Two equal links, one 80 mm above the other, carry a scrubbing deck of 18 kg and keep it level as it rises and falls. They tilt by 15.5 degrees each way. Design one that serves in both places; we need 100 a year.

Frame and deck each offer a pair of plates with 64 mm between them, drilled for 10 mm pins, and the two pivots are 150 mm apart. The pins run in flanged plastic bushes with a 12 mm body and a flange 1 mm thick.

An upright actuator pulls on a pin halfway along the lower link, with 1,000 N if the deck jams. It also passes through the upper link: its tube is 36 mm across at the halfway point, and its 34 mm motor stands 38 mm nearer the frame. Brush water splashes everything here.

The actuator wants the middle of the link open, while the deck wants both sides tied together. A channel does both: two legs joined by one short web. It is cut and bent from 3.04 mm stainless 304, which needs no coating that the bushes could wear.

Over the legs it measures 61 mm. With a bush flange on each side that makes 63, which leaves 0.5 a side between the plates. The web spans only 110 to 132 mm from the frame's pivot, beyond the actuator's tube and motor, and stands above the pins.

The legs are 26 high with round ends. All three pairs of 12 mm holes are reamed in line after bending, so that the pins run free. A jammed deck bends the link by 1,000 x 150 / 4 = 37.5 N m; across the middle holes that is 61 MPa.

The model, in FreeCAD:

```python
"""Deck link."""

import math
import FreeCAD as App
import Part
from FreeCAD import Vector

LEFT = Vector(1, 0, 0)
BACK = Vector(0, 1, 0)
SIDES = (1, -1)  # left, right
STOUT = 3.04
BEND_R = 4
BUSH_D = 12
LINK_HALF, LINK_H, LINK_WEB_Z = 30.5, 26, 22
DECK_LINK = 150
DECK_LEVER = 75
DECK_WEB = (110, 132)


def holes(d, spots, way, depth):
    """Cylinders to cut for holes, each centred on its spot."""
    return [Part.makeCylinder(d / 2, depth, Vector(*spot) - way * (depth / 2), way) for spot in spots]


def edges_of(y, inset):
    """The flats and bends of the web's section at y, inset from its outer face."""
    x, z = LINK_HALF - inset, LINK_WEB_Z - inset
    r = BEND_R + STOUT - inset
    mid = r * (1 - math.cos(math.pi / 4))
    a, b = Vector(x, y, LINK_H / 2), Vector(x, y, z - r)
    c, d = Vector(x - r, y, z), Vector(r - x, y, z)
    e, f = Vector(-x, y, z - r), Vector(-x, y, LINK_H / 2)
    return [
        Part.LineSegment(a, b).toShape(),
        Part.Arc(b, Vector(x - mid, y, z - mid), c).toShape(),
        Part.LineSegment(c, d).toShape(),
        Part.Arc(d, Vector(mid - x, y, z - mid), e).toShape(),
        Part.LineSegment(e, f).toShape(),
    ]


def folded(y, t):
    """The section of a bent sheet at y."""
    outer, inner = edges_of(y, 0), edges_of(y, t)
    z = LINK_H / 2
    right = Part.makeLine(Vector(-LINK_HALF, y, z), Vector(t - LINK_HALF, y, z))
    left = Part.makeLine(Vector(LINK_HALF - t, y, z), Vector(LINK_HALF, y, z))
    return Part.Face(Part.Wire([*outer, right, *inner[::-1], left]))


def leg(x, length):
    """The round-ended outline of a leg at x."""
    r = LINK_H / 2
    a, b = Vector(x, 0, -r), Vector(x, length, -r)
    c, d = Vector(x, length, r), Vector(x, 0, r)
    return Part.Face(Part.Wire([
        Part.LineSegment(a, b).toShape(),
        Part.Arc(b, Vector(x, length + r, 0), c).toShape(),
        Part.LineSegment(c, d).toShape(),
        Part.Arc(d, Vector(x, -r, 0), a).toShape(),
    ]))


length = DECK_LINK
lever = DECK_LEVER
web = DECK_WEB

section = folded(web[0], STOUT)
channel = section.extrude(BACK * (web[1] - web[0]))
legs = [leg(s * LINK_HALF, length).extrude(LEFT * (-s * STOUT)) for s in SIDES]
channel = channel.multiFuse(legs).removeSplitter()
channel = channel.cut(holes(BUSH_D, [(0, 0, 0), (0, lever, 0), (0, length, 0)], LEFT, 3 * LINK_HALF))

result = channel
Part.show(result)
```
